Two pairs of angular-contact bearings in a robot's lift, one on the ball screw and one on the tool shaft, each need this part to hold their outer rings down in the housing, so 600 are made a year. The outer rings are 42 mm in diameter with seals inside 36 mm, they end flush with or just above the housing's face, and the housing has four M4 threads on a 53 mm circle; a 32 mm lock nut turns in the middle at one place. The lift's peak pushes up with 3040 N, the housing's flat face ends 33 mm from the axis, and in a hard stop a ball nut of 47 mm diameter comes down to 5 mm above it.

The height limit decides most of this part. At 4 mm thick it leaves 1 mm under the ball nut, so no screw head may stand proud. The four 4.5 mm holes are countersunk to 9 mm.

A 36 mm bore keeps the plate off the seals, leaves 2 mm round the lock nut and still bears on the outer 3 mm of the ring.

The peak force bends the plate most across a diameter midway between the screws. On each half, 1520 N pushes up 12.4 mm from that line and two screws hold down at 18.7 mm, which makes 1520 × 6.3 = 9600 N·mm. The line crosses 2 × 14 mm of metal, so that is 343 N·mm per millimetre, or about 129 MPa in 4 mm. S235 yields at 235, so plain mild steel will do.

The outside is 64 mm, inside the housing's face. The blank is flat and laser-cut, and only the countersinks need a second operation. The same piece serves both places.

CAD program (CadQuery, mm):

```python
"""Bearing cap."""

import cadquery as cq

CLEAR = {3: 3.4, 4: 4.5, 5: 5.5, 6: 6.6, 8: 9, 10: 11, 12: 14}  # ISO 273 medium clearance holes, but 0.5 wider for M12

THRUST_SHOULDER = 36
BEARING_CAP, BEARING_CAP_CIRCLE = (64, 4), 53


def bearing_cap_blank():
    return cq.Workplane("XY").circle(BEARING_CAP[0] / 2).circle(THRUST_SHOULDER / 2).extrude(BEARING_CAP[1])


def make_bearing_cap():
    return (
        bearing_cap_blank()
        .faces(">Z")
        .workplane(origin=(0, 0, BEARING_CAP[1]))
        .polarArray(BEARING_CAP_CIRCLE / 2, 45, 360, 4)
        .cskHole(CLEAR[4], 9, 90)
    )


result = make_bearing_cap()
```
